A tree-climbing robot keeps its battery and electronics in a bay that opens toward the trunk. This part closes the bay and comes off for service. Heights z and depths y count from the lower roller's axis, y toward the trunk.

- The bay's rim lies at y = 14. Its upper and lower walls are centred on z = 305.5 and 99.5; its sides are 228 mm apart outside at the foot and 219 mm at the top.
- A sponge strip, 3 wide and 2 thick, seals the rim and wants 30% squeeze.
- Four M3 screws come through the chassis from the far side, at x = ±94, z = 261 and x = ±97, z = 117. They leave bosses whose faces lie at y = 6 and reach y = 11.5.
- Bark can come as near as y = 31.
- Rain, sun, knocks from bark.
- 1,500 a year.

The cover carries no load, but it sits in sun and rain, so I mould it in ASA with 2 mm walls. Its outside ends at y = 22 and leaves 9 mm to the bark. That gap is what keeps bark off: the sides lean only 10° from square, so a stub that reached them would catch. The outer edge is rounded to 2 mm, so bark that only grazes it slides off.

The seal mustn't depend on how hard someone turns a screw. Four 8 mm posts reach down to the chassis' bosses at y = 6 and stop the cover with its rim at y = 15.4. That leaves 1.4 mm for the 2 mm strip, the 30% asked for. Each post has a 4 mm bore, 7 mm deep, for a brass M3 insert, because these screws are undone at every service. The bores end under the skin, so no hole lets water in.

Three low ribs across the inside stiffen the wide flat face. The mould parts at the rim, and the gate enters a small pad on the upper edge.

CAD program (FreeCAD, mm):

```python
"""Back cover."""

import math
import FreeCAD as App
import Part
from FreeCAD import Vector

DRAFT = 1
PIN_DRAFT = 0.6
SMALL_CORNER_R = 1
ROOT_R = 0.8
COVER_WALL = 2
BACK = 14
SEAL_GAP = 1.4
BACK_COVER, BACK_COVER_Y = [(113.8, 98, 4), (109.5, 307, 4)], 22
BACK_SCREWS, BACK_SEAT = [(s * x, z) for x, z in ((94, 261), (97, 117)) for s in (1, -1)], 6  # the screws' (x, z), and the y of the chassis' bosses on which the posts stop


def front(y):
    return App.Placement(Vector(0, y, 0), App.Rotation(Vector(1, 0, 0), 90))


def tan(degrees):
    return math.tan(math.radians(degrees))


def flipped(corners):
    return [(-c[0], *c[1:]) for c in reversed(corners)]


def both_sides(half):
    return [*half, *flipped(half)]


def oblong(middle, width, height, radius=0):
    return [(middle[0] + a * width / 2, middle[1] + b * height / 2, radius) for a, b in ((-1, -1), (1, -1), (1, 1), (-1, 1))]


def legs(corners):
    """Each corner's point and radius, and the directions in which the outline arrives and leaves."""
    points = [Vector(c[0], c[1], 0) for c in corners]
    for k, (point, corner) in enumerate(zip(points, corners)):
        come = (point - points[k - 1]).normalize()
        go = (points[(k + 1) % len(points)] - point).normalize()
        yield point, corner[2] if len(corner) > 2 else 0, come, go


def inset(corners, by):
    """The anticlockwise outline moved inward."""
    moved = []
    for point, radius, come, go in legs(corners):
        p = point + Vector(-come.y - go.y, come.x + go.x, 0) * (by / (1 + come.dot(go)))
        moved.append((p.x, p.y, radius and max(radius - by, 0.4)))
    return moved


def outline(corners):
    """A wire through the corners, each rounded to its radius."""
    runs = []
    for point, radius, come, go in legs(corners):
        turn = come.getAngle(go)
        reach = radius * math.tan(turn / 2)
        crest = point + (go - come).normalize() * (radius * (1 / math.cos(turn / 2) - 1)) if radius else None
        runs.append((point - come * reach, crest, point + go * reach))
    edges = []
    for k, (start, crest, end) in enumerate(runs):
        if crest is not None:
            edges.append(Part.Arc(start, crest, end).toShape())
        edges.append(Part.LineSegment(end, runs[(k + 1) % len(runs)][0]).toShape())
    return Part.Wire(edges)


def drafted(corners, start, end, draft=DRAFT):
    """The outline at start, drawn out to end; a positive draft narrows it."""
    sections = (start, corners), (end, inset(corners, abs(end - start) * tan(draft)))
    return Part.makeLoft([outline(c).transformed(front(y).toMatrix()) for y, c in sections], True, True)


def boss(at, d, floor, end):
    """A peg that stands on a floor, with a radius round its foot."""
    length = abs(end - floor)
    foot = d / 2 + length * tan(PIN_DRAFT)
    profile = Part.Face(outline([(0, -0.5), (foot + 1, -0.5), (foot + 1, -0.05), (foot, 0, ROOT_R), (d / 2, length), (0, length)]))
    place = App.Placement(Vector(at[0], floor, at[1]), App.Rotation(Vector(1, 0, 0), 180))
    return profile.revolve(Vector(0, 0, 0), Vector(0, 1, 0), 360).transformed(place.toMatrix())


BACK_RIM = BACK + SEAL_GAP
BACK_FLOOR = BACK_COVER_Y - COVER_WALL


def back_cover_skin():
    skin = drafted(both_sides(BACK_COVER), BACK_RIM, BACK_COVER_Y, 10)
    skin = skin.makeFillet(2, [e for e in skin.Edges if e.CenterOfMass.y > BACK_COVER_Y - 0.01])
    gate_pad = drafted(oblong((0, BACK_COVER[-1][1] - 1), 12, 2), BACK_RIM, BACK_RIM + 2)
    return skin.fuse(gate_pad).removeSplitter()


def back_cover_hollow():
    hollow = drafted(inset(both_sides(BACK_COVER), COVER_WALL - 0.1), BACK_RIM - 1, BACK_FLOOR, 10)
    hollow = hollow.makeFillet(SMALL_CORNER_R, [e for e in hollow.Edges if e.CenterOfMass.y > BACK_FLOOR - 0.01])
    ribs = (150, 203, 250)
    hollow = hollow.cut([drafted(oblong((0, z), 210, 1.3), BACK_COVER_Y, BACK_RIM + 1, PIN_DRAFT) for z in ribs]).removeSplitter()
    # the ribs' roots on the floor
    roots = []
    for e in hollow.Edges:
        c = e.CenterOfMass
        if c.y > BACK_FLOOR - 0.01 and abs(c.x) < 106 and any(abs(c.z - z) < 1 for z in ribs):
            roots.append(e)
    return hollow.makeFillet(COVER_WALL / 4, roots)


def back_cover_posts():
    posts = []
    length = BACK_FLOOR - BACK_SEAT
    for x, z in BACK_SCREWS:
        seat, inward = Vector(x, BACK_SEAT, z), Vector(0, 1, 0)
        entry = Part.makeCylinder(2, 7, seat, inward)
        core = Part.makeCone(1.6 + length * tan(PIN_DRAFT), 1.6, length, seat, inward)
        posts.append(boss((x, z), 8, BACK_FLOOR, BACK_SEAT).cut(entry.fuse(core)))
    return posts


cover = back_cover_skin().cut(back_cover_hollow())
cover = cover.fuse(back_cover_posts()).removeSplitter()

result = cover
Part.show(result)
```
